- Holds a drone's backup battery on a flat plate; it comes off for service.
- Datum: plate surface under the battery's centre; x across, y fore and aft.
- Battery: 160 x 160 x 34 mm, 1.9 kg, hard case. It sits on 6 mm foam pads squeezed to 4 mm, and matching pads go on top. Each pad is 14 x 88 mm, centred at x = ±72.
- A power plug enters the battery's front face between x = 43 and 77 and must stay free.
- M3 threads in the plate at (±92, ±33).
- A canopy passes 45 mm above the plate at x = ±82, and higher in the middle.
- Load: the battery at 3 g in any direction, about 56 N. Damp air.
- Yearly need: 100.

Foam, battery and foam stack up to 42 mm, and the canopy leaves 45 mm at the sides. Only thin sheet fits, so the strap is 1 mm 5052, which bends at a 1 mm radius without cracking. Laser cutting and a brake make it with no special tool.

It is a 90 mm wide bridge, 43 mm high, with a 16 mm foot on each side for two screws. That height sets the foam's squeeze, so tightening the screws cannot overload the battery.

The pads press beside the upright walls, where the bridge is stiff. The middle carries little, so two 52 x 60 mm windows are cut there; they stop 3 mm short of the pads.

Fore and aft, a 30 mm wide tab is bent 18 mm down at each end, with 1.5 mm of play to the battery. The tabs sit on the centreline and leave the plug free.

The model, in CadQuery:

```python
"""Battery strap. Presses the battery between its pads; the tabs hold it fore and aft."""

import cadquery as cq

CLEAR = {2: 2.2, 3: 3.4, 4: 4.5}
WINDOW_R = 8
BATTERY_W = 160
BATTERY_L = 160
BATTERY_H = 34
PAD_T = 6
PAD_SQUEEZE = 2
BATTERY_PLAY = 1.5
STRAP_T, STRAP_R, STRAP_W, STRAP_FOOT, STRAP_TAB_W, STRAP_TAB_H, STRAP_SCREWS, STRAP_WINDOW = 1, 1, 90, 16, 30, 18, (184, 66), (52, 60)

STRAP_H = 2 * (PAD_T - PAD_SQUEEZE) + BATTERY_H + STRAP_T
STRAP_HALF, STRAP_REACH = BATTERY_W / 2 + STRAP_T + BATTERY_PLAY, BATTERY_L / 2 + STRAP_T + BATTERY_PLAY
STRAP_WINDOWS = [(STRAP_WINDOW[0] / 2 + 10, 0), (-STRAP_WINDOW[0] / 2 - 10, 0)]

outer_r = STRAP_R + STRAP_T  # outside of a bend
inside, under = STRAP_HALF - STRAP_T, STRAP_H - STRAP_T

# The strap over the battery, with a foot on each side
strap = (
    cq.Workplane("XZ")
    .moveTo(0, STRAP_H)
    .lineTo(STRAP_HALF - outer_r, STRAP_H)
    .tangentArcPoint((STRAP_HALF, STRAP_H - outer_r), relative=False)
    .lineTo(STRAP_HALF, STRAP_T + STRAP_R)
    .tangentArcPoint((STRAP_HALF + STRAP_R, STRAP_T), relative=False)
    .lineTo(STRAP_HALF + STRAP_FOOT, STRAP_T)
    .lineTo(STRAP_HALF + STRAP_FOOT, 0)
    .lineTo(inside + outer_r, 0)
    .tangentArcPoint((inside, outer_r), relative=False)
    .lineTo(inside, under - STRAP_R)
    .tangentArcPoint((inside - STRAP_R, under), relative=False)
    .lineTo(0, under)
    .mirrorY()
    .extrude(STRAP_W / 2, both=True)
)

# The tabs fore and aft
tabs = (
    cq.Workplane("YZ")
    .moveTo(0, STRAP_H)
    .lineTo(STRAP_REACH - outer_r, STRAP_H)
    .tangentArcPoint((STRAP_REACH, STRAP_H - outer_r), relative=False)
    .lineTo(STRAP_REACH, STRAP_H - STRAP_TAB_H)
    .lineTo(STRAP_REACH - STRAP_T, STRAP_H - STRAP_TAB_H)
    .lineTo(STRAP_REACH - STRAP_T, under - STRAP_R)
    .tangentArcPoint((STRAP_REACH - STRAP_T - STRAP_R, under), relative=False)
    .lineTo(0, under)
    .mirrorY()
    .extrude(STRAP_TAB_W / 2, both=True)
)

screws = cq.Workplane("XY").rarray(*STRAP_SCREWS, 2, 2).circle(CLEAR[3] / 2).extrude(STRAP_H)
windows = (
    cq.Workplane("XY")
    .pushPoints(STRAP_WINDOWS)
    .rect(*STRAP_WINDOW)
    .extrude(STRAP_H)
    .edges("|Z")
    .fillet(WINDOW_R)
)

result = strap.union(tabs).cut(screws).cut(windows)
```
